- Function: one of two side plates on top of a leg press post. Between them slides a horizontal tube that carries the press plate.
- Datum: axis of the 8 mm cross pin that sets the slide's position.
- Post: a box tube 50 mm wide and 70 mm deep. Its corners have a 4 mm radius, so its sides are flat for 62 mm. It ends 104 mm below the datum.
- Slide: 50 mm wide and 70 mm deep, centred on the pin. It must move freely after painting.
- A 10 mm rod supports the slide from below. Its axis is 40 mm below the datum and 20 mm toward the press plate.
- The feet push 1,150 N along the slide, shared by both plates through the pin.
- This plate stands on the far side of the post, the left as seen from the seat; 20,000 are needed a year.

The slide is as wide as the post, so this plate cannot run up flat from the post's side. It steps outward by 1 mm above the post's end, which leaves the painted slide that much room.

Half the push, 575 N, acts 104 mm above the post. On a 3 x 60 mm section that is 60 Nm and 33 MPa, so 3 mm S235 is enough. The pin bears on its hole at 575 / (8 x 3) = 24 MPa.

The plate laps the post by 55 mm and leaves 5 mm along each edge for welding. Of that, 1 mm is flat and 4 mm is the post's round corner. A 3 mm weld reaches 2 mm into the round, where the side has fallen back by only 0.5 mm. Its top is a half round about the pin.

The 9 mm pin hole lets a coated pin pass by hand. The 10.2 mm hole fits the support rod closely, ready for welding. Blanking, piercing and one forming step make it. The step and the offset hole make the plate handed.

CAD program (CadQuery, mm):

```python
"""Far reach cheek."""

import math

import cadquery as cq

DEEP = 70
T = 3
PIN = 10
PIN_HOLE = 9

CHEEK_W = 60
CHEEK_LAP = 55
JOGGLE = (1, 16)
SWING_TOP = 686
REACH = 790  # the pin
REACH_ROD = (20, -DEEP / 2 - PIN / 2)


def tongue(width, length):
    """An outline that stands on y = -length and ends in a half round about the origin."""
    return (
        cq.Workplane("XY")
        .moveTo(-width / 2, 0)
        .lineTo(-width / 2, -length)
        .lineTo(width / 2, -length)
        .lineTo(width / 2, 0)
        .threePointArc((0, width / 2), (-width / 2, 0))
        .close()
    )


def strip(free, t, radius, width):
    """Joggled sheet, whose two bends run along x: radius plus t is each bend's radius on the face toward the tube."""
    step, run = JOGGLE
    slant = math.atan2(step, run)
    c, s = math.cos(slant), math.sin(slant)
    # from each bend's corner to the ends of its arc
    d1, d2 = [(r + t) * math.tan(slant / 2) for r in radius]

    # the ends of the arcs on the face toward the tube, in y and z
    a = (-free - d1, 0)
    b = (-free + d1 * c, d1 * s)
    e = (run - free - d2 * c, step - d2 * s)
    f = (run - free + d2, step)

    return (
        cq.Workplane("YZ")
        .moveTo(-free - CHEEK_LAP, 0)
        .lineTo(*a)
        .tangentArcPoint(b, relative=False)
        .lineTo(*e)
        .tangentArcPoint(f, relative=False)
        .lineTo(CHEEK_W, step)
        .lineTo(CHEEK_W, step + t)
        .lineTo(f[0], f[1] + t)
        .tangentArcPoint((e[0] - t * s, e[1] + t * c), relative=False)
        .lineTo(b[0] - t * s, b[1] + t * c)
        .tangentArcPoint((a[0], a[1] + t), relative=False)
        .lineTo(-free - CHEEK_LAP, t)
        .close()
        .extrude(width / 2, both=True)
    )


def cheek(free, holes, t=T):
    """Lapped on a tube at z = 0 and joggled outward; free: from the tube's end to the middle of the round, at the origin."""
    outline = (
        tongue(CHEEK_W, free + CHEEK_LAP)
        .extrude(2 * t)
        .edges("|Z and <Y")
        .fillet(t)
    )
    plate = strip(free, t, [2 * t, t], 2 * CHEEK_W).intersect(outline)
    for d, place in holes:
        plate = plate.cut(cq.Workplane("XY").moveTo(*place).circle(d / 2).extrude(2 * t))
    return plate


side = 1

result = cheek(REACH - SWING_TOP, [(PIN_HOLE, (0, 0)), (PIN + 0.2, (-side * REACH_ROD[0], REACH_ROD[1]))])
```
